This panel covers one end of a mobile robot's base, from the middle of one side round the end to the middle of the other. Heights are from the floor, y from the robot's middle.

The deck above has its underside at 311 mm. Its outline is 730 mm wide and ends at y = 850 with R80 corners. A central bulge reaches y = 891: a 20 mm flat, R35 bends, 2 mm flanks at 70 degrees and R25 blends. The panel must follow that outline.

Frame rails offer flat faces at x = ±363.5 with M4 threads at y = 80, 440, 465 and 680, height 296. Floor pan flanges have M4 nuts at y = 440, 465 and 680, height 189, in the same faces. M12 ultrasonic sensors look out at y = 556, height 236, on both sides, and from the bulge at height 244.

Where they have no flange, the floor pans end 1 mm inside the panel, at heights 179 to 181. Two stops under the deck also stand 1 mm behind the panel's end, from x = 80 to 160 on either side, at heights 299 to 311. A like panel covers the robot's other end and starts at y = 0.

The wheels reach outside the panel. Their tops are at 152 mm and rise 15 mm. Expect knocks and cleaning. 50 a year.

A long, shallow cover whose bends all have upright axes suits sheet: 1.5 mm DC01, laser-cut flat with all its holes, then rolled and powder coated. The sheet fills the space between the rails' faces at 363.5 and the deck's edge at 365.

The lower edge is set by the wheels. A wheel at full bump reaches 152 + 15 = 167 mm, so the skirt stops at 172 and clears it by 5 mm. Up to the deck that makes a strip 139 mm high and about 2.4 m long.

One piece goes round both corners and the bulge, so no seam shows at the end. The 2 mm flanks leave a short flat between opposite bends.

Both ends stop 0.5 mm short of the middle, at y = 0.5. A panel that ran right to y = 0, where the other end's panel starts, would leave no room for the coat on the two edges or for tolerance. The other panel's designer is asked to cut its ends back by 0.5 mm too, which gives a 1 mm seam.

Screws hold it in two rows, at 296 mm into the rails and at 189 mm into the pan flanges, so the lower edge can't flap between y = 440 and 680. From y = 440 to the middle of each side no screw holds the lower edge: the floor pan's edge stops a push after 1 mm, but a pull can spring the sheet outward. Across the end no screw holds it, and the corners and the bulge stiffen the sheet. A knock there closes the 1 mm gap behind it, and then the stops above and the pans' edges below take it. Screw holes are 4.5 mm and sensor holes 12.4 mm. The lower edge is ground, since hands and feet meet it.

CAD program (CadQuery, mm):

```python
"""Near skirt."""

import math
import cadquery as cq

BASE_W, BASE_L, BASE_R = 730, 1700, 80
DECK_Z, DECK_T = 315, 4
FRAME_TOP = DECK_Z - DECK_T
SKIRT_Z, SKIRT_T, SKIRT_SEAM = 172, 1.5, 1  # each skirt gives half the seam, for coat and tolerance
BULGE_TIP, BULGE_R, BULGE_BLEND, BULGE_FLANK, BULGE_ANGLE = 20, 35, 25, 2, 70  # short flats part the rolled bends
BULGE_OUT = (BULGE_R + BULGE_BLEND) * (1 - math.cos(math.radians(BULGE_ANGLE))) + BULGE_FLANK * math.sin(math.radians(BULGE_ANGLE))
NOSE_Y = BASE_L / 2 + BULGE_OUT
SONAR_Y, SONAR_Z, NOSE_SONAR_Z = 556, 236, 244
TUBE = 30
SKIRT_SCREW_YS = (80, 440, 465, 680)
PAN_Z = 179
PAN_FLANGE_SCREW_YS, PAN_FLANGE_SCREW_Z = SKIRT_SCREW_YS[1:], PAN_Z + 10
CLEAR = {4: 4.5, 5: 5.5, 6: 6.6, 8: 9}


def tan(angle):
    return math.tan(math.radians(angle))


def plan(inset=0):
    """The base seen from above: rounded corners, and a bulge for the lidar at each end."""
    tip = BULGE_TIP / 2 + BULGE_R * tan(BULGE_ANGLE / 2) - inset * tan(BULGE_ANGLE / 2)
    root = tip + BULGE_OUT / tan(BULGE_ANGLE)
    x, y, nose = BASE_W / 2 - inset, BASE_L / 2 - inset, NOSE_Y - inset
    far = [(x, y), (root, y), (tip, nose), (-tip, nose), (-root, y), (-x, y)]
    outline = cq.Sketch().polygon([*far, *[(-a, -b) for a, b in far], far[0]])
    for place, radius in ((x, BASE_R - inset), (tip, BULGE_R - inset), (root, BULGE_BLEND + inset)):
        outline = (
            outline.reset()
            .vertices()
            .filter(lambda v: abs(abs(v.Center().x) - place) < 1e-4)
            .fillet(radius)
        )
    return outline.reset()


SKIRT_SCREW_Z = FRAME_TOP - TUBE / 2
SONAR_HOLE = 12.4
SKIRT_SCREWS = [(y, SKIRT_SCREW_Z) for y in SKIRT_SCREW_YS]
FLANGE_SCREWS = [(y, PAN_FLANGE_SCREW_Z) for y in PAN_FLANGE_SCREW_YS]


def make_near_skirt():
    """Half the skirt, from the middle of one side round an end to the other."""
    height = FRAME_TOP - SKIRT_Z
    base = cq.Workplane("XY", origin=(0, 0, SKIRT_Z))
    near_half = cq.Workplane("XY", origin=(0, SKIRT_SEAM / 2, 0)).box(
        2 * BASE_W, BASE_L, 2 * FRAME_TOP, centered=(True, False, True)
    )
    nose_hole = (
        cq.Workplane("XZ", origin=(0, NOSE_Y, NOSE_SONAR_Z))
        .circle(SONAR_HOLE / 2)
        .extrude(2 * SKIRT_T)
    )
    # the holes in the two sides are in line
    screw_holes = (
        cq.Workplane("YZ")
        .pushPoints(SKIRT_SCREWS + FLANGE_SCREWS)
        .circle(CLEAR[4] / 2)
        .extrude(BASE_W, both=True)
    )
    sonar_holes = (
        cq.Workplane("YZ")
        .center(SONAR_Y, SONAR_Z)
        .circle(SONAR_HOLE / 2)
        .extrude(BASE_W, both=True)
    )
    return (
        base.placeSketch(plan())
        .extrude(height)
        .cut(base.placeSketch(plan(SKIRT_T)).extrude(height))
        .intersect(near_half)
        .cut(nose_hole)
        .cut(screw_holes)
        .cut(sonar_holes)
    )


result = make_near_skirt()
```
